We need a roof for a racing quadcopter's cage, 1,000 a year. It shields the boards and holds the radio gear. Coordinates are (y rearward, height above deck), in mm.

It sits between side plates 27 apart, whose top edges run about 35.5 high at y = 23 and 41.5 at y = -21; they should hit the ground first. Two 5 mm rods cross at (46, 22.5) and (-32.5, 36.7). The camera pivots at (-37, 19); its 14 mm lens reaches 23 ahead and must be stopped at level and at 67 degrees up.

At the tail goes an antenna, 17 across and 13 long with a 6 mm stem, its cap at (65.9, 22.3) facing back and 25 degrees up. Two 3 mm aerial tubes point back, out and up from near (53, 33), 10 either side. A receiver of 11 x 16 x 4 hangs at (-16, 36.6). The boards below run warm.

An antenna cup, two slanting sockets and a curved roof in one piece would need a mould with several slides, which 1,000 a year won't repay. I print it in PETG, lying on its side, so that the layers follow the roof's curve. It will crack sooner than a rubbery plastic, but its sleeves keep their shape.

The roof is about 2.4 mm thick and lies some 1.4 mm below the plates' edges. At the tail the aerials' place puts the tops of their sockets at 35.4 mm, about 11 mm above the plates' present edges, where they would hit the ground first. So I ask the side plates' designer to raise both edges to 37 mm from y = 45 to 55, and to end them there. That is 1.6 mm over the sockets, and the aerial tubes, which slant out behind the raised ends, clear them by 0.7 mm. It is 26.7 mm wide, and 5.3 mm sleeves slide over the rods, so it needs no screws of its own. The front opening is 17.4 mm wide. Its lip at 12 mm height catches the level lens, and the sleeve on the front rod stops the steepest tilt, at 67 degrees.

The antenna's cup is bored 16.9 mm to grip, with a 2 mm floor behind. The aerial sockets are 2.9 mm, with 1.6 mm passages inward. The receiver's flat seat takes in two of the six roof slots; the other four and an oval let warm air out.

CAD program (CadQuery, mm):

```python
"""Canopy."""

import math
import cadquery as cq

PLATE_T = 2
BODY_W = 31
CAGE_W = BODY_W - 2 * PLATE_T
PIVOT = (-37, 19)
STANDOFFS = [(46, 22.5), (-32.5, 36.7)]
STANDOFF_D = 5
ROOF = [(49, 24.7, 0), (23, 34.7, 110), (-21, 41.2, 200), (-52, 39.6, 18), (-60.3, 26, 3), (-65, 24, 2), (-64.8, 20, 3), (-53.5, 6, 1), (-51.5, 8, 1),
        (-58, 17, 4), (-56, 25, 10), (-49, 36.8, 14), (-21, 38.8, 160), (22.4, 32.4, 110), (47, 22.8, 0)]
PRINT_PLAY = 0.3
CANOPY_W, SLEEVE_D, SLEEVE_BORE = CAGE_W - PRINT_PLAY, 8, STANDOFF_D + PRINT_PLAY
LENS_WINDOW_Y, LENS_WINDOW_W, LENS_WINDOW_R, CHIN_R = -37.3, 17.4, 7.5, 5
ROOF_SLOT, ROOF_SLOT_PITCH, ROOF_SLOT_Y = (10, 2.6), (9.4, 18), 0.6
ROOF_OVAL, ROOF_OVAL_Y = (10, 6.5), 34.3
ANTENNA_TIP, ANTENNA_RISE = (65.9, 22.3), 25
ANTENNA_D = 17
ANTENNA_L = 13
STEM_D = 6
HOLDER_SIZE, HOLDER_R, HOLDER_FROM, HOLDER_L = (21.6, 20.6), 8.5, 4, 11
HOLDER_GRIP = 0.1  # the holder is tight on the antenna; its floor stops it going in, and a cable tie round the stem, behind the floor, stops it coming out
DIMPLE_D, DIMPLE_AT, DIMPLE_DEPTH = 7, 10, 0.6
SOCKET_TIP, SOCKET_SPLAY, SOCKET_RISE = (10.2, 53.1, 32.7), 25, 32
SOCKET_D, SOCKET_BORE, SOCKET_L = 6.4, 2.9, 15  # for standard 3 mm aerial tubes
SOCKET_DEPTH, PASSAGE_D = 8, 1.6  # the receiver's aerials come through from the cage, over the rear standoff
RECEIVER, RECEIVER_AT = (11, 16, 4), (-16, 36.6)  # on a level seat under the roof, in the air from the lens window
LENS_D = 14
LIP_Z = PIVOT[1] - LENS_D / 2  # the level lens rests on the canopy's lip


def polar(r, degrees):
    return r * math.cos(math.radians(degrees)), r * math.sin(math.radians(degrees))


def outline(corners):
    """A closed wire of straights and tangent arcs through corners (x, y, radius)."""
    points, ends = [cq.Vector(c[0], c[1]) for c in corners], []
    for k, point in enumerate(points):
        back, on = (points[k - 1] - point).normalized(), (points[(k + 1) % len(points)] - point).normalized()
        r, half = corners[k][2], math.acos(back.dot(on)) / 2
        ends.append((point + back * (r / math.tan(half)), point + (back + on).normalized() * (r * (1 / math.sin(half) - 1)), point + on * (r / math.tan(half))))
    wire = cq.Workplane("YZ").moveTo(ends[-1][2].x, ends[-1][2].y)
    for corner, (start, middle, end) in zip(corners, ends):
        wire = wire.lineTo(start.x, start.y)
        if corner[2]:
            wire = wire.threePointArc((middle.x, middle.y), (end.x, end.y))
    return wire.close()


def antenna_plane():
    """At the antenna's cap, z pointing into the canopy."""
    back, up = polar(1, ANTENNA_RISE)
    return cq.Plane((0, *ANTENNA_TIP), xDir=(1, 0, 0), normal=(0, -back, -up))


def aerial_plane(side):
    """At the mouth of an aerial socket, z pointing out of it."""
    level, up = polar(1, SOCKET_RISE)
    back, out = polar(level, SOCKET_SPLAY)
    return cq.Plane((side * SOCKET_TIP[0], *SOCKET_TIP[1:]), normal=(side * out, back, up))


# roof, standoff sleeves and receiver seat
canopy = outline(ROOF).extrude(CANOPY_W / 2, both=True)
canopy = canopy.union(cq.Workplane("YZ").pushPoints(STANDOFFS).circle(SLEEVE_D / 2).extrude(CANOPY_W / 2, both=True))
canopy = canopy.union(
    cq.Workplane("YZ").center(RECEIVER_AT[0], RECEIVER_AT[1] + 1).rect(RECEIVER[1] + 1, 2).extrude(CANOPY_W / 2, both=True)
)

# antenna holder
holder = (
    cq.Workplane(antenna_plane())
    .workplane(offset=HOLDER_FROM)
    .placeSketch(cq.Sketch().rect(*HOLDER_SIZE).vertices().fillet(HOLDER_R))
    .extrude(HOLDER_L)
    .faces(">Y")
    .edges()
    .fillet(0.7)
)
canopy = canopy.union(holder)
dimple_at = antenna_plane().toWorldCoords((0, HOLDER_SIZE[1] / 2 - DIMPLE_DEPTH, DIMPLE_AT))
dimple_plane = cq.Plane(dimple_at, xDir=(1, 0, 0), normal=antenna_plane().yDir)
canopy = canopy.cut(cq.Workplane(dimple_plane).circle(DIMPLE_D / 2).extrude(2 * DIMPLE_DEPTH))

# aerial sockets
for side in (-1, 1):
    canopy = (
        canopy.union(cq.Workplane(aerial_plane(side)).circle(SOCKET_D / 2).extrude(-SOCKET_L))
        .cut(cq.Workplane(aerial_plane(side)).circle(SOCKET_BORE / 2).extrude(-SOCKET_DEPTH))
        .cut(cq.Workplane(aerial_plane(side)).circle(PASSAGE_D / 2).extrude(-(SOCKET_L + 3)))
    )

# bores for the antenna, its stem and the standoffs
canopy = (
    canopy.cut(cq.Workplane(antenna_plane()).circle((ANTENNA_D - HOLDER_GRIP) / 2).extrude(ANTENNA_L))
    .cut(cq.Workplane(antenna_plane()).circle((STEM_D + PRINT_PLAY) / 2).extrude(HOLDER_FROM + HOLDER_L))
    .cut(cq.Workplane("YZ").pushPoints(STANDOFFS).circle(SLEEVE_BORE / 2).extrude(CANOPY_W / 2, both=True))
)

# lens window from above, roof slots and oval
canopy = (
    canopy.cut(
        cq.Workplane("XY", origin=(0, LENS_WINDOW_Y - 20, PIVOT[1]))
        .rect(LENS_WINDOW_W, 40)
        .extrude(30)
        .edges("|Z")
        .fillet(LENS_WINDOW_R)
    )
    .cut(
        cq.Workplane("XY", origin=(0, ROOF_SLOT_Y, PIVOT[1]))
        .rarray(*ROOF_SLOT_PITCH, 2, 3)
        .slot2D(*ROOF_SLOT, 90)
        .extrude(30)
    )
    .cut(cq.Workplane("XY", origin=(0, ROOF_OVAL_Y, PIVOT[1])).slot2D(*ROOF_OVAL, 90).extrude(30))
)

# lens window from the front
canopy = canopy.cut(
    cq.Workplane("XZ", origin=(0, LENS_WINDOW_Y - LENS_WINDOW_R, LIP_Z + LENS_WINDOW_W / 2))
    .rect(LENS_WINDOW_W, LENS_WINDOW_W)
    .extrude(30)
    .edges("|Y")
    .fillet(CHIN_R)
)

result = canopy
```
